The front shell of a 460 V relay keeps fingers out in a 22.5 mm slot. From the heat sink's face and centre (z forward), an inner frame has barbs 5.8 mm long at y ±30, reaching x ±10.8, with catching faces at z 5.5, and side keys 13 mm long at y 0, reaching x ±11.2 below z 5.5. Fixing screws at y ±23.8 have 9 mm washers on 6 mm sleeves ending at z 23. Terminal screws at y ±34.3 have 7 mm heads and 11.2 mm clamp washers, 1.7 mm thick, which must open 5 mm above z 11.5 and stay captive. Separate covers with 17.4 mm necks close the ends. The front takes a plug collar, 10.6 × 12.5 mm, at y −8.6 down to z 23.5, with 1 mm pins through the floor at x ±2.54, y −5.35; a 4 mm light guide at x −7.7, y 0.9; a 20 × 7 × 1 mm label at y 12.3, with 0.8 × 3 mm legs at x ±7 whose 0.5 mm outward barbs catch 5 mm below it; and a monitor's 2.8 mm pegs, 4 mm long, at x ±7.6, y 6.4 and 21.3. Make 100,000 yearly.

One moulding has to insulate, locate everything on the front and snap on, so it is PBT-GF30 V0 with 1.2 mm walls. All wells draw forward and the hollow draws to the rear, both with 0.5° draft; side pins form only the four snap windows.

The windows are 6.8 mm long with sills at z 5.3, which leaves the barbs 0.2 mm of play. The fixing wells are 10 mm wide and end at z 23, level with the sleeves, so the washers also hold the shell down.

The terminal wells are 7.5 mm wide and end at z 18.2. A screw head passes, but the clamp washer stops there with exactly 5 mm open. Walls behind the terminals stop the wires' ends.

The monitor's sockets are 3 mm square and 5 mm deep. The plug's socket has a notch for a detent and funnels for its pins. A shallow notch beside the label lets a blade lift it.

The part in FreeCAD (millimetres):

```python
"""Housing."""

import math

import FreeCAD as App
import Part
from FreeCAD import Vector

WIDTH = 22.5
WALL, DRAFT, PLAY = 1.2, 0.5, 0.1
SIDES = (1, -1)
MOUNT_Y = 23.8
FRONT_Z, BROW_Z, SEAM_Z, REAR_Z = 29.5, 25.2, 5.5, 0.3
NOSE_W = 12.2
NOSE_Y = 42
LIP_Y = 40.2
SHOULDER_Y = 39.3
SKIRT_Y = 38.3
CORNER_R, EDGE_R = 1, 0.5
WELL_D, WELL_Z = 10, 23
TERMINAL_Y = 34.3
ACCESS_D = 7.5
ACCESS_Z = 18.2
SOCKET, SOCKET_Z = 3, 24.5  # for an add-on module
SOCKETS = [(side * 7.6, y) for side in SIDES for y in (21.3, 6.4)]
TAG_W, TAG_H, TAG_T, TAG_Y, NOTCH = 20, 7, 1, 12.3, (6, 2)
TAG_LEG, TAG_LEG_X, TAG_LEG_L, TAG_BARB, TAG_CATCH = (0.8, 3), 7, 5, 0.5, 1.5
RECESS_W, RECESS_Y, RECESS_Z = 10.2, (-20.6, 2.9), 28
LAMP = (-7.7, 0.9)
LENS_D = 4
GUIDE_GRIP = 0.05
WINDOW_Y, WINDOW_H, WINDOW_L, KEY_H = 30, 6.8, 4.6, 13
BARRIER_W, BARRIER_Y, CHEEK_L = 14.8, 29.2, 7.6
NECK_W = 17.4
BAR_T = 1
BAR_Z = 10.5
SLEEVE_D = 6
POLE_PITCH = 5.08
PLUG_Y = -9.1
PLUG_Z = 23.5
PLUG_W = 10.6  # at the rear, drafted to two pitches at the face
COLLAR_Y = (-5.7, 6.8)
LATCH_W = 5
LATCH_GAP = 1
BEAD = 0.5
BEAD_Z = 1.1
PIN_D = 1
PIN_Y = 3.75
CEILING_Z, PANEL_Z = FRONT_Z - WALL, RECESS_Z - WALL
TAG_CATCH_Z, SILL_Z = FRONT_Z - TAG_T - TAG_LEG_L + 2 * PLAY, SEAM_Z - 2 * PLAY  # where the barbs catch
RIM_Z = WELL_Z - WALL
POLES = [(-side * POLE_PITCH / 2, 0) for side in SIDES]  # plus, minus


def outline(width, length, z, place, radius):
    """A rectangle on level z, centred on place, with rounded corners if radius is given."""
    x, y = place
    dx, dy = width / 2 - radius, length / 2 - radius
    corners = [Vector(x + i * dx, y + j * dy, z) for i, j in ((1, 1), (-1, 1), (-1, -1), (1, -1))]
    if not radius:
        return Part.makePolygon(corners + corners[:1])
    arcs = [Part.makeCircle(radius, corner, Vector(0, 0, 1), 90 * i, 90 * (i + 1)) for i, corner in enumerate(corners)]
    edges = []
    for arc, following in zip(arcs, arcs[1:] + arcs[:1]):
        edges += [arc, Part.makeLine(arc.Vertexes[-1].Point, following.Vertexes[0].Point)]
    return Part.Wire(edges)


def block(size, start, end, place=(0, 0), radius=0):
    """A rectangle on level start, extruded up or down to level end, with draft."""
    width, length = size
    inset = abs(end - start) * math.tan(math.radians(DRAFT))
    return Part.makeLoft([
        outline(width, length, start, place, radius),
        outline(width - 2 * inset, length - 2 * inset, end, place, radius - inset if radius else 0),
    ], True, True)


def plug(radius, top, bottom, y):
    """A circle on level top, extruded down to level bottom, with draft."""
    height = top - bottom
    inset = height * math.tan(math.radians(DRAFT))
    return Part.makeCone(radius, radius - inset, height, Vector(0, y, top), Vector(0, 0, -1))


def round_top(shape):
    """Fillets the edges of the topmost face."""
    top = max(shape.Faces, key=lambda face: face.CenterOfMass.z)
    return shape.makeFillet(EDGE_R, top.Edges)


def housing_room():
    """The hollow of the housing, less the walls round its wells and pockets."""
    room = round_top(block((WIDTH - 2 * WALL, 2 * (SHOULDER_Y - WALL)), REAR_Z, CEILING_Z))
    room = room.fuse(block((WIDTH - 2 * WALL, 2 * (LIP_Y - WALL)), REAR_Z, BROW_Z - WALL)).removeSplitter()
    # Open ends for the covers, hollow noses
    for width, half, top in ((NECK_W + 6 * PLAY, NOSE_Y + WALL, BROW_Z), (NOSE_W - 2 * WALL, NOSE_Y - WALL, CEILING_Z)):
        room = room.fuse(block((width, 2 * half), REAR_Z, top)).removeSplitter()
    # Steps of the side walls, and notches for the frame's keys
    steps = [block((WIDTH + 2 * WALL, NOSE_Y - SKIRT_Y), REAR_Z, SEAM_Z, (0, side * (SKIRT_Y + NOSE_Y) / 2)) for side in SIDES]
    steps.append(block((WIDTH + 2 * WALL, KEY_H + 3 * PLAY), REAR_Z, SEAM_Z))
    room = room.multiFuse(steps).removeSplitter()
    # Walls behind the front's wells
    for y, bore, z in ((MOUNT_Y, WELL_D, RIM_Z), (TERMINAL_Y, ACCESS_D, ACCESS_Z)):
        room = room.cut([plug(bore / 2 + WALL, CEILING_Z, z, side * y) for side in SIDES])
    for places, size, z in (
        (SOCKETS, (SOCKET + 2 * WALL, SOCKET + 2 * WALL), SOCKET_Z - WALL),
        ([(0, TAG_Y + NOTCH[1] / 2)], (WIDTH, TAG_H + NOTCH[1] + 2 * WALL), CEILING_Z - TAG_T),
        ([(side * (TAG_LEG_X + TAG_CATCH / 2), TAG_Y) for side in SIDES], (TAG_CATCH, TAG_LEG[1]), TAG_CATCH_Z),  # catches for the tag
        ([(0, sum(RECESS_Y) / 2)], (PLUG_W + 2 * WALL + 3 * PLAY, RECESS_Y[1] - RECESS_Y[0] + 2 * WALL), PANEL_Z),
        ([(0, PLUG_Y + sum(COLLAR_Y) / 2)], (PLUG_W + 2 * WALL + 3 * PLAY, COLLAR_Y[1] - COLLAR_Y[0] + 2 * WALL), PLUG_Z - WALL),
        ([LAMP], (LENS_D + 2 * WALL, LENS_D + 2 * WALL), PANEL_Z),
        ([(0, side * BARRIER_Y) for side in SIDES], (BARRIER_W, WALL), BAR_Z + BAR_T + PLAY),  # wire stops
        ([(side * (BARRIER_W - WALL) / 2, end * (BARRIER_Y + CHEEK_L / 2)) for side in SIDES for end in SIDES],
         (WALL, CHEEK_L), BAR_Z + BAR_T + PLAY),  # cheeks that guide the wires and hold the bars' seats down
    ):
        room = room.cut([block(size, CEILING_Z, z, place) for place in places])
    # Notch for the plug's detent, and funnels for the header pins
    room = room.fuse(block((LATCH_W + LATCH_GAP, 2 * WALL), PLUG_Z - WALL, PLUG_Z + BEAD_Z + BEAD, (0, PLUG_Y + COLLAR_Y[0] - WALL)))
    funnels = [
        Part.makeCone(PIN_D / 2 + WALL / 2 + 2 * PLAY, PIN_D / 2 + 2 * PLAY, WALL, Vector(x, PLUG_Y + PIN_Y + y, PLUG_Z - WALL))
        for x, y in POLES
    ]
    return room.multiFuse(funnels).removeSplitter()


housing = block((WIDTH, 2 * SHOULDER_Y), REAR_Z, FRONT_Z, radius=CORNER_R)
housing = housing.fuse(block((NOSE_W, 2 * NOSE_Y), BROW_Z, FRONT_Z, radius=CORNER_R)).removeSplitter()
housing = round_top(housing)
housing = housing.fuse(block((WIDTH, 2 * LIP_Y), REAR_Z, BROW_Z, radius=CORNER_R)).removeSplitter()
housing = housing.cut(housing_room())
# Pockets: add-on sockets, tag, its prying notch, plug recess, plug socket
for places, size, z in (
    (SOCKETS, (SOCKET, SOCKET), SOCKET_Z),
    ([(0, TAG_Y)], (TAG_W + 2 * PLAY, TAG_H + 2 * PLAY), FRONT_Z - TAG_T),
    ([(0, TAG_Y + (TAG_H + NOTCH[1]) / 2)], NOTCH, FRONT_Z - TAG_T - 2 * PLAY),
    ([(side * (TAG_LEG_X - TAG_BARB / 2), TAG_Y) for side in SIDES], (TAG_LEG[0] + TAG_BARB + 2 * PLAY, TAG_LEG[1] + 4 * PLAY), TAG_CATCH_Z),
    ([(0, sum(RECESS_Y) / 2)], (RECESS_W, RECESS_Y[1] - RECESS_Y[0]), RECESS_Z),
    ([(0, PLUG_Y + sum(COLLAR_Y) / 2)], (PLUG_W + 3 * PLAY, COLLAR_Y[1] - COLLAR_Y[0] + 3 * PLAY), PLUG_Z),
):
    housing = housing.cut([block(size, FRONT_Z, z, place) for place in places])
# Screw wells
for y, bore, z in ((MOUNT_Y, WELL_D, WELL_Z), (MOUNT_Y, SLEEVE_D + 4 * PLAY, RIM_Z), (TERMINAL_Y, ACCESS_D, ACCESS_Z)):
    housing = housing.cut([plug(bore / 2, FRONT_Z, z, side * y) for side in SIDES])
housing = housing.cut(Part.makeCylinder((LENS_D - GUIDE_GRIP) / 2, FRONT_Z - PANEL_Z, Vector(*LAMP, PANEL_Z)))
# Snap windows
housing = housing.cut([
    Part.makeBox(WIDTH, WINDOW_H, WINDOW_L, Vector(-WIDTH / 2, side * WINDOW_Y - WINDOW_H / 2, SILL_Z))
    for side in SIDES
])

result = housing.removeSplitter()
Part.show(result)
```
